Four microphones listen from a guide robot's upper chest, and a trim piece has to cover them and let the sound in. Their 8 mm capsules sit in 8.5 mm holes in the 3 mm chest cover at x = ±15 and ±45, height 1,162 mm, level with its outer surface; two 4.4 mm holes at x = ±30, height 1,150, are there to locate the trim. Two more 4.4 mm holes, at x = ±35, height 1,140, take the pegs of a rib inside the cover, and the trim has to hide them. The surface is curved, about 136 mm ahead of the neck's axis at the capsules. From above, a collar comes down over the cover as an upright ellipse round that axis, with half axes of about 127 mm across and 133 forward. It is used indoors, and the robot's yearly volume is 150.

The piece is a curved grille with locating pegs, so I print it in PA12 and paint it silver. It is 110 mm wide, which reaches past the outer capsules' holes at x = 49, and starts at height 1,136, just under the rib's peg holes, which reach down to 1,137.8.

Its top edge isn't straight: it is cut to the collar's outline with 0.4 mm to spare, so the two pieces look fitted and never press on each other. The body is 1.8 mm thick and lies 0.2 mm off the cover for glue.

Each capsule gets one 1.5 mm port, square to the surface and on the capsule's axis. A hole that small hides the capsule, and the path through 1.8 mm is short. The capsules are bonded to the strip's back, each over its port. Two 4 mm pegs go 2.3 mm into the cover, so the ports can't drift off the capsules while the glue sets.

CAD program (CadQuery, mm):

```python
"""Chest strip."""

import math
import cadquery as cq

BOND = 0.2  # glue line
SHELL_DRAFT = 2  # the torso leaves its forming tools
TORSO = [  # z, half width, front, back, fullness, height and reach of the shoulder pod
    (370, 172, 168, 178, 2.3, 0, 40), (400, 161, 167, 164, 2.3, 0, 40), (430, 155, 167, 151, 2.3, 0, 40),
    (470, 151, 168, 138, 2.3, 0, 40), (520, 152, 171, 131, 2.25, 0, 40), (580, 158, 174, 130, 2.2, 0, 40),
    (660, 170, 178, 136, 2.15, 0, 40), (725, 181, 182, 141, 2.15, 0, 44), (790, 191, 186, 146, 2.2, 12, 66),
    (860, 197, 187, 152, 2.3, 18, 84), (940, 199, 182, 158, 2.35, 21, 98), (1020, 197, 171, 162, 2.4, 21, 104),
    (1100, 189, 153, 162, 2.4, 20, 104), (1150, 177, 141, 160, 2.25, 18, 94), (1175, 164, 129, 156, 2.15, 15, 82),
    (1195, 146, 92, 151, 2.2, 3, 70), (1215, 120, 58, 143, 2.3, 0, 70), (1232, 102, 42, 130, 2.4, 0, 70),
    (1255, 80, 32, 108, 2.4, 0, 70)]
UPPER_BACK = [(300, 0), (1100, 0), (1175, 0.3), (1210, 0.6), (1232, 0.3), (1255, 0.2)]  # z, and how much fuller the back is than the front
PEDESTAL = [  # z, half width, front: the swell that carries the screen
    (700, 130, 100), (770, 152, 140), (815, 166, 176), (850, 172, 203), (880, 174, 217), (910, 175, 213), (950, 175, 201),
    (1000, 174, 186), (1050, 168, 169), (1090, 150, 153), (1125, 118, 132), (1170, 80, 80), (1215, 50, 30)]
PEDESTAL_FULL, PEDESTAL_BLEND = 7, 40
STRIP_HALF = 55
STRIP_Z = (1136, 1184)
TRIM_THICK = 2
MICROPHONES = (-45, -15, 15, 45)
MICROPHONE_Z = 1162
SOUND_PORT = 1.5
COLLAR_Z, COLLAR_LEAN, COLLAR_HIGH, COLLAR_SKIRT = 1210, 12.5, 29, 30
COLLAR_FOOT = (127, 136)
COLLAR_TOP = (109, 115)
DRAFT = 1
PEG_D = 4
COLLAR = cq.Plane((0, 0, COLLAR_Z), (1, 0, 0), (0, -math.sin(math.radians(COLLAR_LEAN)), math.cos(math.radians(COLLAR_LEAN))))


def tan(angle):
    return math.tan(math.radians(angle))


def polar(radius, angle):
    return radius * math.cos(math.radians(angle)), radius * math.sin(math.radians(angle))


def rod(diameter, at, along, length):
    return cq.Workplane(obj=cq.Solid.makeCylinder(diameter / 2, length, at, along))


def last_below(values, limit):
    """The index of the last of the rising values that is not above the limit."""
    return sum(v <= limit for v in values) - 1


def blend(rows, z):
    """The sizes at height z, on curves that pass through the rows and never overshoot them."""
    def rate(i, c):
        i = min(max(i, 0), len(rows) - 2)
        return (rows[i + 1][c] - rows[i][c]) / (rows[i + 1][0] - rows[i][0])

    def slope(i, c):
        p, q = rate(i - 1, c), rate(i, c)
        return 2 * p * q / (p + q) if p * q > 0 else 0

    k = min(max(last_below([r[0] for r in rows], z), 0), len(rows) - 2)
    h = rows[k + 1][0] - rows[k][0]
    t = (z - rows[k][0]) / h
    return [(1 + 2 * t) * (1 - t) ** 2 * rows[k][c] + t * (1 - t) ** 2 * h * slope(k, c)
            + t * t * (3 - 2 * t) * rows[k + 1][c] + t * t * (t - 1) * h * slope(k + 1, c) for c in range(1, len(rows[0]))]


def oval(angle, half, front, back, full):
    """A point of a section. Fullness 2 is an ellipse, 6 is nearly square."""
    c, s = polar(1, angle)
    r = (abs(c) ** full + abs(s) ** full) ** (-1 / full)
    return half * r * c, (front if s < 0 else back) * r * s


def torso(angle, z):
    half, front, back, full, pod, reach = blend(TORSO, z)
    x, y = oval(angle, half, front, back, full + blend(UPPER_BACK, z)[0] * (0 < angle % 360 < 180))
    if y < 0 and PEDESTAL[0][0] < z < PEDESTAL[-1][0]:
        wide, deep = blend(PEDESTAL, z)
        reached = (abs(x / wide) ** PEDESTAL_FULL + abs(y / deep) ** PEDESTAL_FULL) ** (-1 / PEDESTAL_FULL)
        swell = (1 + reached ** PEDESTAL_BLEND) ** (1 / PEDESTAL_BLEND)
        x, y = x * swell, y * swell
    rise = pod * (1 - min(abs(y) / reach, 1) ** 5) ** 2
    return x + math.copysign(rise, x) - x / half * abs(y) * tan(SHELL_DRAFT), y


def offset_point(form, angle, z, out):
    """The point at height z that lies so far outside the form, measured square to its surface."""
    level = z
    for _ in range(4):
        (x, y), (xa, ya), (xz, yz) = form(angle, level), form(angle + 0.01, level), form(angle, level + 0.01)
        nx, ny, nz = (ya - y) * 0.01, (x - xa) * 0.01, (xa - x) * (yz - y) - (ya - y) * (xz - x)
        k = out / math.hypot(nx, ny, nz)
        level = z - nz * k
    return cq.Vector(x + nx * k, y + ny * k, z)


def levels(form, z0, z1, step):
    """Heights at even steps along the form's side: a loft through uneven sections bulges."""
    fine = [z0 + (z1 - z0) * k / 200 for k in range(201)]
    run = [0]
    for a, b in zip(fine, fine[1:]):
        run.append(run[-1] + math.dist((*form(0, a), a), (*form(0, b), b)))
    count = max(round(run[-1] / step), 4)
    spots = [(last_below(run, run[-1] * k / count), run[-1] * k / count) for k in range(1, count)]
    return [z0, *(fine[i] + (fine[i + 1] - fine[i]) * (s - run[i]) / (run[i + 1] - run[i]) for i, s in spots), z1]


def skin(form, angles, span, out, inner):
    """The form lofted between two angles and two heights: a layer from out that reaches in to inner."""
    turn, rise = 3, 10
    count = max(round((angles[1] - angles[0]) / turn), 6)
    turns = [angles[0] + (angles[1] - angles[0]) * k / count for k in range(count + 1)]
    sections = []
    for z in levels(form, *span, rise):
        a, b = [cq.Edge.makeSpline([offset_point(form, t, z, d) for t in turns], parameters=list(range(count + 1)))
                for d in (out, inner)]
        ends = [cq.Edge.makeLine(a.endPoint(), b.endPoint()), b, cq.Edge.makeLine(b.startPoint(), a.startPoint())]
        sections.append(cq.Wire.assembleEdges([a, *ends]))
    return cq.Workplane(obj=cq.Solid.makeLoft(sections))


def collar_body(out=0):
    """A cone on the leaning plane, whose skirt runs straight down onto the shoulders."""
    foot, top = ([r + out for r in size] for size in (COLLAR_FOOT, COLLAR_TOP))
    hem = [r + COLLAR_SKIRT * tan(DRAFT) for r in foot]
    sections = [
        cq.Wire.makeEllipse(*size, COLLAR.toWorldCoords((0, shift, height)), COLLAR.zDir, COLLAR.xDir)
        for size, height, shift in (
            (hem, -COLLAR_SKIRT + out, (out - COLLAR_SKIRT) * tan(COLLAR_LEAN)),
            (foot, out / 4, out / 4 * tan(COLLAR_LEAN)),
            (top, COLLAR_HIGH + out, 3))]
    return cq.Workplane(obj=cq.Solid.makeLoft(sections, True))


def on_torso(x, z):
    """The point of the torso's front at x and z."""
    low, high = 360, 180
    for _ in range(30):
        middle = (low + high) / 2
        low, high = (middle, high) if torso(middle, z)[0] > x else (low, middle)
    return cq.Vector(x, torso(low, z)[1], z)


def on_shell(x, z):
    """On the front, square to its surface and facing out."""
    along, up = (on_torso(x + u, z + v) - on_torso(x - u, z - v) for u, v in ((1, 0), (0, 1)))
    return cq.Plane(on_torso(x, z), along, along.cross(up))


def into(diameter, plane):
    """A hole through a shell, as (diameter, start outside, direction)."""
    return diameter, plane.origin + plane.zDir * 4, plane.zDir * -1


strip = (
    skin(torso, (240, 300), (STRIP_Z[0] - 21, STRIP_Z[1] + 6), TRIM_THICK, BOND)
    .intersect(
        cq.Workplane("XY", origin=(0, 0, STRIP_Z[0]))
        .box(2 * STRIP_HALF, 1000, STRIP_Z[1] - STRIP_Z[0], centered=(True, True, False))
    )
    .cut(collar_body(0.4))
)
for x in MICROPHONES:
    strip = strip.cut(rod(*into(SOUND_PORT, on_shell(x, MICROPHONE_Z)), 8))
for x in (-30, 30):
    strip = strip.union(rod(PEG_D, on_torso(x, 1150) - cq.Vector(0, 1.3, 0), cq.Vector(0, 1, 0), 1.3 + 2.3))

result = strip
```
